Backbone of a robot's outer arm. Datum: elbow axis x 0, tool shaft x 250, underside z 0.

- Elbow reducer, from below: flange Ø115 × 9 at z 21, body Ø90, twelve M4 on Ø102.
- Elbow motor, from above: Ø89.94 spigot, Ø110 foot at z 60, M4 on Ø102 at 45, 120, 240, 315°.
- Spline nut, from below: Ø56, Ø72 flange at z 16, six M4 on Ø64 from 30°.
- At z 60: screw nut plate Ø89, M4 on Ø81 at ±60°, ±120°; lift motor, M4 on 44 × 83 about x 160.5; bracket, M4 at (74, ±45).
- Roll carrier at z 17.5: 146 × 66 about x 142, sliding ±1.5; M4 at (76, ±16), (208, ±27.5). Pulley Ø64 beneath, x 179.
- Roll belts: 9 wide at z 6.5 to 15.5, from the roll motor's pulley at x 105 to the Ø64 pulley; 20 wide, up to z 4, from x 179 to a Ø66 pulley at x 250.
- Top cover: M4 at z 57, (44, ±57.0), (208, ±46.3); inside radii 67 about x −26, 49 about x 250.
- Lower cover: M3 at (126, ±41), (253, ±42).
- Stops: M8, radius 70, ±15.5°, ±44.3°.
- 98 N m at elbow; 800 N along shaft.

Seats at several heights, facing up and down, call for one rigid piece with everything machined from it. A sand casting in A356 gives the tub, cast upright with cores for the elbow's bore and the belt's room. Its walls are 5.5 mm with 1.5° of draft, and it is 60 mm high.

One 90 mm bore centres the reducer from below and the motor from above, so the two share an axis. A thick cage round the reducer's flange takes the elbow's 98 N m.

The outline is milled 4.5 mm inside the top cover's rim at the bottom, and further in above. That leaves about 1 mm or more to the cover's 3 mm skirt, however the casting scatters. Notches make room for the cover's screw channels.

The carrier's pocket is 151 × 68 mm, which lets it slide to tension its belt.

Two floors are thin. The ±15.5° stop holes lie under the carrier's pocket, whose floor is at 17.5 mm. The usual 12.5 mm of M8 thread takes a hole 15 mm deep, plus 2 mm for the drill's point. Only 0.5 mm would remain, and the drill might break through under the carrier. So all four stop holes have 11 mm of thread and are drilled 13.5 mm deep. That leaves 2 mm, and the M8 × 12 stop screw on its 1.6 mm washer still has thread for all the 10.4 mm that enter.

The other is the edge of the spline nut's seat, where the carrier's pocket overlaps it from above. A strip up to 3.5 mm wide is only 1.5 mm thick there. It can stay, as the nut's flange and screws bear on the 12 mm of metal beside it.

The model, in CadQuery:

```python
"""Frame. Its outline is milled all round, so that the top cover's skirt clears it however the casting scatters."""

import math
import cadquery as cq

ARM_2 = 250
ELBOW_STOPS = (153.8, 125)
PITCH = {3: 0.5, 4: 0.7, 5: 0.8, 6: 1, 8: 1.25}
CORE = {3: 2.5, 4: 3.3, 5: 4.2, 6: 5, 8: 6.8}
HEAD = {3: 5.5, 4: 7, 5: 8.5, 6: 10, 8: 13}
THREAD = {3: 9, 4: 10, 5: 10, 6: 14, 8: 12.5}
LEAD_IN = 0.5
EDGE_BREAK = 0.5
STOP_R = 70  # circle of the M8 stop screws
STOP_THREAD = 11  # shorter than usual, to leave a floor under the carrier's pocket
HUB_T = 13
OUTPUT_Z = HUB_T + 1
OUTPUT_RISE = 21
REDUCER_D = 90
FLANGE_PCD = 102
FLANGE_SEAT = OUTPUT_Z + OUTPUT_RISE
FLANGE_ROOM_D, FLANGE_THREAD, CAGE_HIGH = 116, 12, 74  # of the cage that holds the reducer; CAGE_HIGH counts from OUTPUT_Z below the underside
HOUSING_FOOT_D = 110
HOUSING_ANGLES = (45, 120, 240, 315)
REAR_X, REAR_R, NOSE_R = -26, 70, 52
LEDGE = 3.5
COVER_WALL = 3
CHANNELS = (44, 208)
CHANNEL_W = 28
CHANNEL_DEPTH = 9.3
CHANNEL_Z = 60
TRAY_X = 87
TRAY_R = 39
TRAY_SCREWS = [(126, -41), (126, 41), (253, -42), (253, 42)]
SHELF_T, FRAME_DRAFT, FRAME_WALL, FRAME_BOSS_R = 6, 1.5, 5.5, 6.5
RIM_GAP, BOSS_GAP, LIP_GAP, RIM_H, OUTLINE_STOCK = 4.5, 5, 7.5, 7, 4  # its outline is milled so far inside the top cover's rim: at the shelf, the screw bosses and the lip above them
FRAME_H, FRAME_SEAT = CAGE_HIGH - OUTPUT_Z, FLANGE_SEAT - OUTPUT_Z
BELT_ROOM_Z, NUT_SEAT_Z, PAD_Z, DECK_Z, NUT_BOSS_Z = 10, 16, 17.5, 20, 28
NUT_ROOM_D, NUT_ROOM_DEPTH, CARRIER_PAD, PAD_R, ROLL_HOLE, IDLER_HOLE, BELT_WINDOW_Z = 73.2, 11, (151, 68), 8.5, 28, 70, 23
NUT_D = 56
NUT_PCD = 64
NUT_PLATE_PCD = 81
NUT_PLATE_ANGLES = (60, 120, 240, 300)
BELT_PITCH = 3
LIFT_TEETH, FIRST_TEETH, SECOND_TEETH = (30, 50, 100), (16, 68, 94), (20, 70, 95)  # driver, follower, belt
CARRIER_X = 142
CARRIER_SCREWS = [(76, -16), (208, -27.5), (208, 27.5), (76, 16)]  # behind the roll motor and ahead of the lift motor, where a straight key reaches them
LIFT_PLATE_SCREWS = (44, 83)
BRACKET_SCREW = (74, 45)


def tan(degrees):
    return math.tan(math.radians(degrees))


def polar(r, degrees, x=0.0):
    return x + r * math.cos(math.radians(degrees)), r * math.sin(math.radians(degrees))


def bolt_circle(pcd, count, start=0.0, x=0.0):
    return [polar(pcd / 2, start + k * 360 / count, x) for k in range(count)]


def corners(size, x=0.0, y=0.0):
    return [(x + i * size[0] / 2, y + j * size[1] / 2) for i, j in ((-1, -1), (1, -1), (1, 1), (-1, 1))]


def pitch_r(teeth):
    return teeth * BELT_PITCH / (2 * math.pi)


def centres(teeth):
    """Distance between the axes at which a belt lies tight on its two pulleys."""
    small, large, distance = pitch_r(teeth[0]), pitch_r(teeth[1]), 70
    for _ in range(20):
        a = math.asin((large - small) / distance)
        distance = (teeth[2] * BELT_PITCH - math.pi * (small + large) - 2 * a * (large - small)) / (2 * math.cos(a))
    return distance


def half_width(x):
    """Half the width of the top cover's rim at x."""
    a = math.asin((REAR_R - NOSE_R) / (ARM_2 - REAR_X))
    return REAR_R / math.cos(a) - (x - REAR_X) * math.tan(a)


def stop_screws(stops):
    """For each stop, the two screws that the first arm's stop screw meets."""
    heads = 2 * math.degrees(math.asin(HEAD[8] / 2 / STOP_R))
    return [polar(STOP_R, side * (180 - stop - heads)) for stop in stops for side in (-1, 1)]


LIFT_X, IDLER_X = ARM_2 - centres(LIFT_TEETH), ARM_2 - centres(SECOND_TEETH)
ROLL_X = IDLER_X - centres(FIRST_TEETH)
FLANGE_SCREWS = bolt_circle(FLANGE_PCD, 12)
HOUSING_SCREWS = [polar(FLANGE_PCD / 2, a) for a in HOUSING_ANGLES]
COVER_SCREWS = [(x, side * (half_width(x) - 8.6)) for x in CHANNELS for side in (-1, 1)]
LIFT_PLATE_SPOTS = corners(LIFT_PLATE_SCREWS, LIFT_X)
NUT_SCREWS = bolt_circle(NUT_PCD, 6, 30)
NUT_PLATE_SCREWS = [polar(NUT_PLATE_PCD / 2, a) for a in NUT_PLATE_ANGLES]
BRACKET_SCREWS = [(BRACKET_SCREW[0], side * BRACKET_SCREW[1]) for side in (-1, 1)]


def hull(x0, r0, x1, r1, z):
    """Two circles on the x axis and the tangents between them, at height z."""
    a = math.asin((r0 - r1) / (x1 - x0))
    rear, front = (x0 + r0 * math.sin(a), r0 * math.cos(a)), (x1 + r1 * math.sin(a), r1 * math.cos(a))
    rear_2, front_2 = (rear[0], -rear[1]), (front[0], -front[1])
    return (
        cq.Workplane(origin=(0, 0, z))
        .moveTo(*rear_2)
        .lineTo(*front_2)
        .threePointArc((x1 + r1, 0), front)
        .lineTo(*rear)
        .threePointArc((x0 - r0, 0), rear_2)
        .close()
        .val()
    )


def rounded(length, width, radius, origin):
    outline = cq.Sketch().rect(length, width).vertices().fillet(radius).reset()
    return cq.Workplane(origin=origin).placeSketch(outline)


def level(z, up=True):
    """The plane at height z, looking up or down, with x kept."""
    return cq.Workplane(cq.Plane((0, 0, z), (1, 0, 0), (0, 0, 1 if up else -1)))


def drill(body, plane, spots, d, depth):
    """Holes into the face that plane lies on."""
    return body.copyWorkplane(plane).pushPoints(spots).hole(d, depth)


def tap(body, plane, spots, d, depth=None):
    """Blind threads, drilled two pitches deeper."""
    depth = depth or THREAD[d]
    return body.copyWorkplane(plane).pushPoints(spots).cboreHole(CORE[d], d, depth, depth + 2 * PITCH[d])


def posts(spots, r, low, high, draft):
    """Drafted round bosses of radius r at the height high, which grow toward low."""
    post = cq.Solid.makeCone(r + (high - low) * tan(draft), r, high - low)
    return cq.Workplane(origin=(0, 0, low)).pushPoints(spots).eachpoint(lambda loc: post.moved(loc), True)


def plan(inset, z):
    return hull(REAR_X, REAR_R - inset, ARM_2, NOSE_R - inset, z)


def tub_outline(inset, z):
    inset += z * tan(FRAME_DRAFT)
    return hull(0, 59.3 - inset, ARM_2, NOSE_R - 5.5 - inset, z)


def belt_room_outline(z):
    inset = z * tan(2)
    return hull(TRAY_X + TRAY_R - 2, TRAY_R - 5 - inset, ARM_2, TRAY_R - 1.5 - inset, z)


def belt_room():
    room = cq.Solid.makeLoft([belt_room_outline(z) for z in (0, BELT_ROOM_Z)], True)
    return cq.Workplane(obj=room).faces(">Z").edges().fillet(2)


def frame_room():
    """The open top of the tub, between the cage round the elbow's reducer and the screw bosses."""
    bosses = BRACKET_SCREWS + LIFT_PLATE_SPOTS + [(ARM_2 + x, y) for x, y in NUT_PLATE_SCREWS]
    mouth = (
        cq.Sketch()
        .face(tub_outline(FRAME_WALL + FRAME_H * tan(FRAME_DRAFT), 0))
        .circle(HOUSING_FOOT_D / 2 + 1, mode="s")
        .push([(x, y + math.copysign(5, y)) for x, y in bosses])
        .slot(10, 11, 90, mode="s")
        .reset()
        .clean()
    )
    outline = max(mouth, key=lambda f: f.Area()).outerWire().offset2D(-4)[0].offset2D(4)[0]
    nut_boss = rounded(100, 120, 5, (ARM_2 + 12, 0, DECK_Z - 1)).extrude(NUT_BOSS_Z - DECK_Z + 1, taper=FRAME_DRAFT)
    return (
        cq.Workplane()
        .add(outline)
        .toPending()
        .extrude(DECK_Z - FRAME_H, taper=FRAME_DRAFT)
        .translate((0, 0, FRAME_H))
        .faces("<Z").edges().fillet(2.5)
        .cut(nut_boss)
        .faces("|Z").faces("<Z[1]").edges().fillet(2.5)
    )


def frame_casting():
    """The frame before its outline, seats and holes are cut."""
    wall, high = FLANGE_ROOM_D / 2 + FRAME_WALL, FRAME_SEAT + 6  # round the reducer's flange, run out gently
    wedges = [(x, math.copysign(math.sqrt(wall ** 2 - x ** 2) + 3, y)) for x, y in COVER_SCREWS[:2]]
    return (
        cq.Workplane(obj=cq.Solid.makeLoft([tub_outline(0, z) for z in (0, FRAME_H)], True))
        .union(cq.Solid.makeLoft([plan(RIM_GAP - OUTLINE_STOCK + z * tan(FRAME_DRAFT), z) for z in (0, SHELF_T)], True))
        .union(posts(COVER_SCREWS, FRAME_BOSS_R, 0, CHANNEL_Z - COVER_WALL, 1))
        .cut(frame_room())
        .union(posts([(0, 0)], wall, 0, high, FRAME_DRAFT))
        .union(posts([(0, 0)], wall - 9, high, high + 9 / tan(25), 25))
        .union(posts(wedges, 7, 0, high + 6, FRAME_DRAFT))  # fills the wedges beside the cover's bosses
        .cut(belt_room())
    )


def frame_notches():
    """Where the top cover's channels and nose come down on the frame: each notch's floor, and its length, width and radius."""
    depth, z = LEDGE + CHANNEL_DEPTH + COVER_WALL + 0.9, CHANNEL_Z - COVER_WALL
    channels = [((x, side * (half_width(x) - depth + 15), z), (CHANNEL_W + 2 * COVER_WALL, 30, 12)) for x in CHANNELS for side in (-1, 1)]
    return channels + [((ARM_2 + NOSE_R + 5, 0, z), (30, 70, 12))]


FRAME_OUTLINES = [(RIM_GAP, 0), (BOSS_GAP, RIM_H), (LIP_GAP, CHANNEL_Z - COVER_WALL)]  # each with the height at which it begins

top, bottom = level(FRAME_H), level(0, up=False)
frame = frame_casting()
for gap, z in FRAME_OUTLINES:
    frame = frame.cut(cq.Solid.extrudeLinear(plan(-5, z), [plan(gap, z)], cq.Vector(0, 0, FRAME_H + 1)))
frame = frame.newObject(frame.faces("<Z").val().outerWire().Edges()).chamfer(EDGE_BREAK)

room, bore = FLANGE_ROOM_D / 2, REDUCER_D / 2
reducer_room = (
    cq.Workplane("XZ")
    .polyline([
        (0, 0), (room + LEAD_IN, 0), (room, LEAD_IN), (room, FRAME_SEAT),
        (bore + LEAD_IN, FRAME_SEAT), (bore, FRAME_SEAT + LEAD_IN),
        (bore, FRAME_H - LEAD_IN), (bore + LEAD_IN, FRAME_H), (0, FRAME_H),
    ])
    .close()
    .revolve(360, (0, 0, 0), (0, 1, 0))
)
frame = frame.cut(reducer_room)
frame = drill(frame, bottom, [(ARM_2, 0)], NUT_ROOM_D, NUT_SEAT_Z)
frame = drill(frame, bottom, [(ARM_2, 0)], NUT_D, NUT_BOSS_Z + 1)
frame = drill(frame, top, [(ARM_2, 0)], NUT_ROOM_D, NUT_ROOM_DEPTH)
frame = frame.cut(rounded(*CARRIER_PAD, PAD_R, (CARRIER_X, 0, PAD_Z)).extrude(NUT_BOSS_Z - PAD_Z + 1))
frame = frame.cut(cq.Solid.extrudeLinear(hull(ROLL_X, ROLL_HOLE / 2, IDLER_X, IDLER_HOLE / 2, 0), [], cq.Vector(0, 0, BELT_WINDOW_Z)))
for floor, size in frame_notches():
    frame = frame.cut(rounded(*size, floor).extrude(20))

frame = tap(frame, level(FRAME_SEAT, up=False), FLANGE_SCREWS, 4, FLANGE_THREAD)
frame = tap(frame, bottom, stop_screws(ELBOW_STOPS), 8, STOP_THREAD)
frame = tap(frame, bottom, TRAY_SCREWS, 3)
frame = drill(frame, level(NUT_SEAT_Z, up=False), [(ARM_2 + x, y) for x, y in NUT_SCREWS], 4, NUT_BOSS_Z - NUT_SEAT_Z + 1)
frame = drill(frame, level(PAD_Z), CARRIER_SCREWS[1:3], 4, PAD_Z - BELT_ROOM_Z + 1)
frame = tap(frame, level(PAD_Z), CARRIER_SCREWS[::3], 4)
frame = tap(frame, top, HOUSING_SCREWS + BRACKET_SCREWS + LIFT_PLATE_SPOTS + [(ARM_2 + x, y) for x, y in NUT_PLATE_SCREWS], 4)
frame = tap(frame, level(CHANNEL_Z - COVER_WALL), COVER_SCREWS, 4)

result = frame
```
